An ankle rehabilitation robot's footplate turns about a fixed 34 mm ball on a 14 mm neck that points down; this part holds the ball from below and limits the movement. Taking the ball's centre as datum, a boss lies on the part at 12 mm up, with M4 screws on a 47 mm circle at 55°, 145°, 235° and 315° from the toe, and a 38 mm bronze seat reaches down to 5 mm. Toe up must stop at 31°, toe down at 41° and lean at 21° either way, with less where toe down and lean mix. Turn is stopped by a hardened 6 x 16 mm pin at 120°, level with the centre, whose tip lies 12 mm from it, with about 2.5 kN. The rods add 1.5 kN sideways. Below, a nut 25.4 mm across its corners starts 20 mm under the centre. Three are made yearly.

The neck itself can be the stop if the mouth has the right outline. The neck covers asin(7/17.03) = 24° to each side of its axis, so the mouth must let it reach 55° at the heel, 65° at the toe and 45° at the sides. That gives an egg shape, drawn in by 2.5 mm a side toward the toe for the mixed poses. Its wall flares at 45°, so the neck meets it on the sphere's edge.

The ball slides and the stops strike here, so the cup is hardened 42CrMo4. It is turned, and its mouth milled, before hardening. Sphere, seat bore and pin hole are ground after.

The body is 56 mm across, from 12 mm above the centre to 6 mm below. A tapered nose goes on to 14 mm and wraps the ball further where the mouth allows, while the outer rim stays high and clear of the nut. The pin has about 11 mm of wall to sit in.

The model, in CadQuery:

```python
"""Pivot cup."""

import math
import cadquery as cq


def polar(radius, angle):
    return (radius * math.cos(math.radians(angle)), radius * math.sin(math.radians(angle)))


PITCH = {3: 0.5, 4: 0.7, 5: 0.8, 6: 1, 8: 1.25, 10: 1.5, 12: 1.75}

EDGE = 0.5  # chamfer of edges and lead-ins
STOP_HOLE_D = 5.98  # the m6 pin is pressed into it
BALL_PLAY = 0.06
ANKLE = {"tilt": [-31, 41], "lean": [-21, 21], "turn": [-22, 30]}  # toe up and down, sole in and out, toe in and out
PIVOT_BALL_D = 34
PIVOT_NECK_D = 14
CUP_D, CUP_TOP, CUP_UNDERSIDE, CUP_NOSE_Z, CUP_NOSE_D, CUP_NOSE_ROOT_D = 56, 12, -6, -14, 28, 41
PIVOT_SEAT_D = 38
PIVOT_SEAT_Z = 5
MOUTH_TAPER = 2.5  # a side, toward the toe: where toe down mixes with lean and turn, the rods would lose their lever too
TWIST_PIN_ANGLE = 120  # the side of the ball that the rods' push leaves unloaded
CLOCKED = (0, 90, 180, 260)
CUP_SCREW_D, CUP_SCREW_DEPTH = 4, 9.5
CUP_SCREW_SPOTS = [polar(23.5, 55 + a) for a in CLOCKED]

PIVOT_R = (PIVOT_BALL_D + BALL_PLAY) / 2


def pivot_cup():
    r, seat, outer = PIVOT_R, PIVOT_SEAT_D / 2, CUP_D / 2
    nose_angle = math.degrees(math.asin(CUP_NOSE_Z / r))
    return (
        cq.Workplane("XZ")
        .moveTo(*polar(r, nose_angle))
        .lineTo(CUP_NOSE_D / 2, CUP_NOSE_Z)
        .lineTo(CUP_NOSE_ROOT_D / 2, CUP_UNDERSIDE)
        .lineTo(outer - 1, CUP_UNDERSIDE)
        .lineTo(outer, CUP_UNDERSIDE + 1)
        .lineTo(outer, CUP_TOP - EDGE)
        .lineTo(outer - EDGE, CUP_TOP)
        .lineTo(seat + EDGE, CUP_TOP)
        .lineTo(seat, CUP_TOP - EDGE)
        .lineTo(seat, PIVOT_SEAT_Z)
        .lineTo(r + 0.3, PIVOT_SEAT_Z)
        .lineTo(r, PIVOT_SEAT_Z - 0.3)
        .lineTo(r, 0)
        .threePointArc(polar(r, nose_angle / 2), polar(r, nose_angle))
        .close()
        .revolve(360, (0, 0, 0), (0, 1, 0))
    )


def cup_mouth(z):
    """The egg-shaped mouth at a height; its wall flares at 45 degrees from where the neck meets it."""
    neck = math.degrees(math.asin(PIVOT_NECK_D / 2 / PIVOT_R))
    heel, toe, side = [out - down - z for down, out in [polar(PIVOT_R, abs(swing) + neck) for swing in (*ANKLE["tilt"], ANKLE["lean"][1])]]
    toe_r = side - MOUTH_TAPER
    flank = math.degrees(math.acos(MOUTH_TAPER / (toe - toe_r)))
    x, y = polar(toe_r, flank)
    x += toe - toe_r
    return (
        cq.Workplane("XY", origin=(0, 0, z))
        .moveTo(x, -y)
        .threePointArc((toe, 0), (x, y))
        .lineTo(*polar(side, flank))
        .threePointArc(polar(side, (flank + 90) / 2), (0, side))
        .lineTo(side - heel, side)
        .threePointArc((-heel, 0), (side - heel, -side))
        .lineTo(0, -side)
        .threePointArc(polar(side, -(flank + 90) / 2), polar(side, -flank))
        .close()
    )


mouth = cup_mouth(CUP_NOSE_Z).extrude(CUP_UNDERSIDE - CUP_NOSE_Z, taper=45)

# a blind thread has room below it
lead = PITCH[CUP_SCREW_D]
screw_face = cq.Workplane("XY", origin=(0, 0, CUP_TOP)).pushPoints(CUP_SCREW_SPOTS)
threads = screw_face.circle(CUP_SCREW_D / 2).extrude(-CUP_SCREW_DEPTH)
cores = screw_face.circle((CUP_SCREW_D - lead) / 2).extrude(-(CUP_SCREW_DEPTH + 2.5 * lead))

twist_pin_hole = (
    cq.Workplane(cq.Plane((*polar(CUP_D / 2, TWIST_PIN_ANGLE), 0), (0, 0, 1), (*polar(1, TWIST_PIN_ANGLE), 0)))
    .circle(STOP_HOLE_D / 2)
    .extrude(-(CUP_D / 2 - PIVOT_R + 1))
)

result = pivot_cup().cut(mouth).cut(threads).cut(cores).cut(twist_pin_hole)
```
